Cover needed for the left side of a robot's elbow housing. Datum: the elbow pivot in the middle plane, x forward, z up, y outward.

The housing runs from x −101 to 86.5 and is 90 mm high at the front, centred on z 75. Its rim curves from about 39 mm out at the rear to 46 at the front, and lies 2 to 3 mm inside that outline at the top, bottom and rear. M3 threads wait at x 69, z 97 and 53, y 48, and at x −83, z 75, y 42.

Three things come close. The forearm starts at x 87.5 and rolls ±160° about the line z 75. The upper arm's round end, 42 mm radius about the pivot, passes below. Motor screw heads inside reach y 49 at x 52.5, z 82.5 and 98.5.

Keep out a 2.5 mm probe. Dry room, 500 a year.

Two moving neighbours draw most of this outline. The front is a flat end wall at x 86.5, 1 mm from the rolling forearm. The lower edge is hollowed to about 45 mm radius round the pivot, so the upper arm's 42 mm end passes with some 3 mm to spare.

It is moulded in ABS with a 2.2 mm wall. The crown is about 56 mm out near the motor screws, which leaves about 4 mm over their heads, and it falls toward the rear with the housing.

Three bosses carry the cover, and its edge stands 1 mm off the cast rim. That tolerates the casting and still stops the probe. The heads lie in round wells of 8 mm with 2° of draft.

Inside, the end wall's corners are rounded by 1.1 mm and the roots of the screw bosses by 0.55, to ease the flow and the stress there.

CAD program (CadQuery, mm):

```python
"""Left elbow cover."""

import math
import cadquery as cq

ELBOW_OFFSET = 75
COVER_WALL, COVER_DRAFT, COVER_GAP = 2.2, math.tan(math.radians(2)), 1
COVER_FILLET, BOSS_FILLET = COVER_WALL / 2, COVER_WALL / 4  # inside the covers
WELL_D = 8
CLEAR = {2: 2.4, 2.5: 2.9, 3: 3.4, 4: 4.5, 5: 5.5}
SEAM = 87
SEAM_GAP = 1
LINK_HALF = 46
ELBOW_SIDE = [(115, 50, 20), (115, 100, 20), (50, 120 - 700, 700), (-65, ELBOW_OFFSET, 36), (-33, 56, 20), (0, 0, -42), (63, 60, 30)]
INSET, EDGE, END = 3, 10, SEAM - SEAM_GAP / 2
ROWS = ((-120, 37, 46), (-60, 42, 52), (0, 45, 55), (80, LINK_HALF, 56), (150, LINK_HALF, 56))  # x, seam, crown
SCREWS = [(69, 97, 48), (69, 53, 48), (-83, 75, 42)]  # x, z and the height of the boss, just above the rim
CROSS_CROWN = (70, 6)  # so far to either side, a cover's face falls by so much


def tangents(circles, inset=0):
    """Start and end of the straight run from each circle (x, y, radius) to the next, anticlockwise."""
    rounds, runs = [(cq.Vector(x, y), r - inset) for x, y, r in circles], []
    for (a, ra), (b, rb) in zip(rounds, rounds[1:] + rounds[:1]):
        way, lean = (b - a).normalized(), (ra - rb) / (b - a).Length
        normal = way * lean + cq.Vector(way.y, -way.x) * math.sqrt(1 - lean**2)
        start, end = a + normal * ra, b + normal * rb
        runs.append(((start.x, start.y), (end.x, end.y)))
    return runs


def outline(circles, inset, y):
    """The side outline at a height y."""
    runs = tangents(circles, inset)
    first, end = runs[0]
    path = cq.Workplane("XZ", origin=(0, y, 0)).moveTo(*first).lineTo(*end)
    for start, end in runs[1:]:
        path = path.tangentArcPoint(start, relative=False).lineTo(*end)
    return path.tangentArcPoint(first, relative=False).close().val()


def under_cover():
    """All that lies below the cover's seam."""
    return (
        cq.Workplane("XY", origin=(0, 0, ELBOW_OFFSET - 150))
        .spline([(x, y + COVER_GAP) for x, y, _ in ROWS])
        .lineTo(ROWS[-1][0], 0)
        .lineTo(ROWS[0][0], 0)
        .close()
        .extrude(300)
    )


def cover_dome(wall=0):
    """The cover's outer body, or with a wall the room under it; both run on below the seam."""
    (half, fall), (_, seams, crowns) = CROSS_CROWN, zip(*ROWS)
    low, middle = min(seams) - 8, (min(seams) + max(seams)) / 2
    sides = [outline(ELBOW_SIDE, INSET + wall + (y - middle) * COVER_DRAFT, y) for y in (low, max(crowns) + 2)]
    z0, z1 = ELBOW_OFFSET - half, ELBOW_OFFSET + half
    sections = [
        cq.Workplane("YZ", origin=(x, 0, 0))
        .spline([(y - wall - fall, z1), (y - wall, ELBOW_OFFSET), (y - wall - fall, z0)])
        .lineTo(0, z0)
        .lineTo(0, z1)
        .close()
        .val()
        for x, _, y in ROWS
    ]
    crown = cq.Workplane(obj=cq.Solid.makeLoft(sections))
    beyond_end = (
        cq.Workplane(cq.Plane(origin=(END - wall, LINK_HALF, 0), xDir=(0, 0, 1), normal=(1, COVER_DRAFT, 0)))
        .rect(400, 400)
        .extrude(100)
    )
    return (
        cq.Workplane(obj=cq.Solid.makeLoft(sides, True))
        .intersect(crown)
        .faces(">Y")
        .edges()
        .fillet(EDGE - wall)
        .cut(beyond_end)
    )


def cover_well(x, floor, z, r):
    """A well that sinks a screw head, or the plastic round it."""
    return (
        cq.Workplane("XY", origin=(x, floor, z))
        .polyline([(0, 0), (r, 0), (r + 20 * COVER_DRAFT, 20), (0, 20)])
        .close()
        .revolve(360, (0, 0, 0), (0, 1, 0))
    )


def cover_room():
    """The hollow under a cover, rounded along its end wall and at the roots of its bosses."""
    room = cover_dome(COVER_WALL).faces(">X").edges("not <Y").fillet(COVER_FILLET)
    for x, z, seat in SCREWS:
        room = room.cut(cover_well(x, seat, z, WELL_D / 2 + 0.75 * COVER_WALL))
    return room.faces("%CONE").edges("not (%LINE or %CIRCLE)").fillet(BOSS_FILLET)


def make_left_elbow_cover():
    shell = cover_dome().cut(cover_room()).cut(under_cover())
    for x, z, seat in SCREWS:
        hole = cq.Workplane("XZ", origin=(x, seat, z)).circle(CLEAR[3] / 2).extrude(-(COVER_WALL + 1))
        shell = shell.cut(cover_well(x, seat + COVER_WALL, z, WELL_D / 2)).cut(hole)
    return shell


result = make_left_elbow_cover()
```
